Design the spacer that keeps an oil duct open between the main insulating barrier and the 33 kV winding of a transformer coil.
- Inside it: the barrier, 302 x 508 mm outside, corner radius 111 mm, 640 mm high.
- Outside it: the winding, 332 x 538 mm inside, corner radius 126 mm, 600 mm high, centred on the barrier's height. Its first layer of 6 x 2 mm strip is wound directly on the spacer.
- The whole gap between the two windings is 34 mm: 15 mm duct, 4 mm barrier, 15 mm duct. It is tested at 85 kV.
- Oil must rise freely from end to end, at up to 94 °C.
- It carries the winding tension. In a fault the winding is pushed outward, away from it.
- It is dried under vacuum with the coil.
- Three per transformer, 600 a year.

The duct has to cool and insulate at once, so the spacer should leave the gap mostly to the oil and contain no metal. I glue pressboard sticks on kraft paper and wind the mat on the barrier as the coil is made. It needs no mould and takes up the coil's shape.

Sticks and paper together fill the 15 mm. On the flats that holds the full gap at 34 mm, where the test gives 85 / 34 = 2.5 kV/mm.

The 42 sticks stand upright, each 6 mm wide, so oil rises between them. They take 252 mm of a mean girth of about 1480 mm and leave 83% open. On the long flats they stand 38 mm apart. Each short flat has two, and each round corner six, set radially.

The 0.5 mm paper lies on the outside. It holds the sticks at their spacing and gives the first layer of strip a continuous face on the flats. The mat is as high as the winding, so every turn is backed, and the barrier stands 20 mm beyond it at each end.

In the round corners the paper is too thin to carry the strip's tension across, so the strip can pull straight from stick to stick. Three sticks a corner, 30° apart, would leave 60 mm open at the 126 mm radius and let the strip up to 126 x (1 - cos 13.6°) = 3.5 mm inside its curve. The gap would fall to 30.5 mm, and the test would give 85 / 30.5 = 2.8 kV/mm. So each corner has six sticks, 15° apart from 7.5° to 82.5°. They cut the 3.5 mm to 126 x (1 - cos 6.1°) = 0.7 mm, which leaves a gap of 33.3 mm and 85 / 33.3 = 2.6 kV/mm. I ask the designer of the mat in the duct inside the barrier for the same six, in line with these. Otherwise they press on the 4 mm barrier between that mat's sticks and bend it inward.

The part in CadQuery (millimetres):

```python
"""Outer gap mat."""

from math import atan2, degrees
import cadquery as cq

LEG_PITCH = 445
COIL_H, COIL_FLAT_X, COIL_FLAT_Y = 600, 80, 286  # the coils are rectangles with round corners
BARRIER_R = (107, 111)
HV_R = (126, 165)
CROSSOVER = 40
MAT_PAPER, MAT_STICK, MAT_PITCH = 0.5, 6, 38
MAT_ANGLES = (7.5, 22.5, 37.5, 52.5, 67.5, 82.5)  # close enough to hold the strip to its curve in the corners


def row(pitch, count):
    return [(k - (count - 1) / 2) * pitch for k in range(count)]


def corners(width, height):
    return [(x, y) for x in row(width, 2) for y in row(height, 2)]


def band(length, width, radius, wall, height):
    """A closed band with round corners on z = 0, by its outside sizes."""
    outside = cq.Workplane("XY").rect(length, width).extrude(height).edges("|Z").fillet(radius)
    inside = (
        cq.Workplane("XY")
        .rect(length - 2 * wall, width - 2 * wall)
        .extrude(height)
        .edges("|Z")
        .fillet(radius - wall)
    )
    return outside.cut(inside)


def coil(radii, height):
    """A layer round a leg, between two corner radii."""
    return band(COIL_FLAT_X + 2 * radii[1], COIL_FLAT_Y + 2 * radii[1], radii[1], radii[1] - radii[0], height)


duct = (BARRIER_R[1], HV_R[0])

paper = coil((duct[1] - MAT_PAPER, duct[1]), COIL_H)

sticks = (
    cq.Workplane("XY")
    .rarray(1, MAT_PITCH, 1, COIL_FLAT_Y // MAT_PITCH)
    .rect(LEG_PITCH, MAT_STICK)
    .extrude(COIL_H)
)
sticks = sticks.union(
    cq.Workplane("XY")
    .rarray(CROSSOVER + MAT_STICK, 1, 2, 1)
    .rect(MAT_STICK, 2 * LEG_PITCH)
    .extrude(COIL_H)
)
for x, y in corners(COIL_FLAT_X, COIL_FLAT_Y):
    quadrant = degrees(atan2(y, x)) // 90 * 90
    sticks = sticks.union(
        cq.Workplane("XY", origin=(x, y, 0))
        .polarArray(
            (duct[0] + duct[1]) / 2,
            quadrant + MAT_ANGLES[0],
            MAT_ANGLES[-1] - MAT_ANGLES[0],
            len(MAT_ANGLES),
        )
        .rect(2 * (duct[1] - duct[0]), MAT_STICK)
        .extrude(COIL_H)
    )

result = sticks.intersect(coil(duct, COIL_H)).union(paper)
```
